- Task: pass a robot joint's torque from its output bearing to the next link. 330 N m at peak; up to 800 N m for an instant in a brake stop.
- Datum: face of the bearing's inner ring, z = 0, positive outward.
- Inner ring: 79.5 mm across, eight M8 threads on a 56 mm circle, first at 22.5°; four 6 mm pin holes on a 66 mm circle, first at 0°. The outer ring beside it moves relative to this part.
- A 26 mm tube stands 6.7 mm out of the ring and carries wires through a 22 mm bore.
- Next link: mating plane at z = 15, 20 radial tooth gaps with 30° flanks, one wider. Two clamp halves grip a 124 mm rim with 30° flanks. Inside the teeth the link is open, 106 mm across and at least 12 mm deep.
- Housing's mouth: 139 mm bore, ending at z = 6. A loose plastic ring, 138.7 mm in bore, lies against it up to z = 8 and needs support from within.
- A hard 2 mm washer goes under the screw heads.
- Output: 3,000 a year.

Nearly all of this part is round, so it is turned from 6061-T6; teeth and holes follow on a mill.

A 76 mm pad lies on the inner ring. Outside it the face steps back 1 mm, so it can't rub on the outer ring. A 26.04 mm bore fits over the standing tube and centres the flange. It narrows to 22 mm at the front, level with the tube's own bore.

Eight M8 screws at 30 kN, with friction 0.12, hold 8 × 30 × 0.12 × 28 = 806 N m, barely above the 800 N m stop. Four through holes for 6 mm pins therefore add a positive key. The screw floor is recessed 6 mm from the mating plane, leaving 9 mm of metal under the washer. The screw heads stand 4 mm past that plane, in the next link's bore.

The rim is turned 1.2 mm proud, and the gaps between 20 teeth are milled out of it. The teeth bear on their flanks, with 0.3 mm free at the tips. A 138.4 mm collar fills the housing's mouth and guides the plastic ring.

The part in FreeCAD (millimetres):

```python
"""Large output flange. z runs into the joint, opposite to the brief's: the inner ring's face is at z = -74, the mating plane at z = -89."""

import math

import FreeCAD as App
import Part
from FreeCAD import Vector

CLEAR = {2: 2.4, 2.5: 2.9, 3: 3.4, 4: 4.5, 5: 5.5, 6: 6.6, 8: 9}
HEAD = {2: 3.8, 2.5: 4.5, 3: 5.5, 4: 7, 5: 8.5, 6: 10, 8: 13}
BAND = 1.3
OUTPUT_SCREWS = 8
OUTPUT_PINS = 4
FLANK = 30
RIM_LAND = 2.4
RIM_DEPTH = 3.5
RIM_WIDTH = 9
FACE_TEETH = 20
TOOTH_DEPTH = 1.5
TOOTH_GAP = 0.3
ODD_TOOTH = 3

r, out, neck = 74.5, 89, 7
wall, clamp_screw, flange, recess = 5, 5, 15, 6
tube_d, tube_bore = 26, 22
roller_circle, flange_circle, flange_screw = 80, 56, (8, 25)
flange_pin, pin_circle = (6, 16), 66

mouth_r = r - wall
collar_z = neck - out
roller_z = flange - out
clamp_r = r - BAND
clamp_screw_r = clamp_r - HEAD[clamp_screw] / 2 - 1.2
rim_r = round(clamp_screw_r - HEAD[clamp_screw] / 2 - 1.6)


def tan(angle):
    return math.tan(math.radians(angle))


def circle_of(count, d, z=0, start=0):
    angles = [math.radians(start + k * 360 / count) for k in range(count)]
    return [Vector(d / 2 * math.cos(a), d / 2 * math.sin(a), z) for a in angles]


def corners(profile):
    """The points of an outline whose corners are (r, z) or (r, z, chamfer)."""
    points = []
    for k, (r, z, *cut) in enumerate(profile):
        for other in (profile[k - 1], profile[(k + 1) % len(profile)]) if cut else ():
            share = cut[0] / math.hypot(other[0] - r, other[1] - z)
            points.append((r + (other[0] - r) * share, z + (other[1] - z) * share))
        if not cut:
            points.append((r, z))
    return points


def outline(points):
    return Part.Face(Part.makePolygon(points + points[:1]))


def turned(profile):
    """Revolves a profile of (radius, length along the axis)."""
    face = outline([Vector(r, 0, z) for r, z in corners(profile)])
    return face.revolve(Vector(0, 0, 0), Vector(0, 0, 1), 360)


def clamp_rim(z, proud=0):
    """Outside of a clamp flange, from its face at z to the end of its neck."""
    root = rim_r - RIM_DEPTH
    return [(rim_r, z - proud), (rim_r, z + RIM_LAND), (root, z + RIM_LAND + RIM_DEPTH * tan(FLANK)), (root, z + neck)]


def tooth_prisms(face, tip, root):
    """Radial prisms with 30 degree flanks whose apex lies TOOTH_DEPTH under face; the first is wider and sets the orientation."""
    prisms = []
    for k in range(FACE_TEETH):
        a, b = ((z + TOOTH_DEPTH) / tan(FLANK) + (0 if k else ODD_TOOTH / 2) for z in (tip, root))
        section = [(b, root), (-b, root), (-a, tip), *([(a, tip)] if a else [])]
        start = rim_r - RIM_WIDTH - 1
        prism = outline([Vector(start, y, face + z) for y, z in section]).extrude(Vector(RIM_WIDTH + 2, 0, 0))
        prisms.append(prism.rotated(Vector(0, 0, 0), Vector(0, 0, 1), k * 360 / FACE_TEETH))
    return prisms


def cut_teeth(body, face):
    """Leaves the teeth standing on a rim that was turned proud; face: the height of the mating plane."""
    layer = Part.makeCylinder(rim_r + 0.5, TOOTH_DEPTH - 0.2 + TOOTH_GAP, Vector(0, 0, face - TOOTH_DEPTH + 0.2))
    return body.cut(layer.cut(tooth_prisms(face, -TOOTH_DEPTH, 0.5)))


def toothed_rim(z):
    """Bore, face and outside of a toothed flange whose metal lies above z."""
    proud = TOOTH_DEPTH - TOOTH_GAP
    return [(rim_r - RIM_WIDTH, z - proud), *clamp_rim(z, proud)]


def output_flange_profile():
    face, collar, pad = -out, mouth_r - 0.3, roller_circle / 2 - 2
    floor = face + recess
    rim = [(rim_r - RIM_WIDTH, floor), *toothed_rim(face)]
    return [
        (tube_bore / 2, floor, 1.2), *rim, (collar, collar_z), (collar, roller_z - 1, 0.5), (pad, roller_z - 1), (pad, roller_z),
        (tube_d / 2 + 0.02, roller_z, 0.4), (tube_d / 2 + 0.02, floor + 2), (tube_bore / 2, floor + 2),
    ]


def output_flange_holes():
    places = circle_of(OUTPUT_SCREWS, flange_circle, recess - out - 1, 180 / OUTPUT_SCREWS)
    return [Part.makeCylinder(CLEAR[flange_screw[0]] / 2, flange - recess + 2, p) for p in places]


def output_flange_pins():
    """Four spring pins key a clamped joint's flange to its bearing, without play."""
    places = circle_of(OUTPUT_PINS, pin_circle, recess - out - 1)
    return [Part.makeCylinder(flange_pin[0] / 2, flange - recess + 2, p) for p in places]


body = turned(output_flange_profile())
body = body.cut(output_flange_holes() + output_flange_pins())
body = cut_teeth(body, -out)

result = body.removeSplitter()
Part.show(result)
```
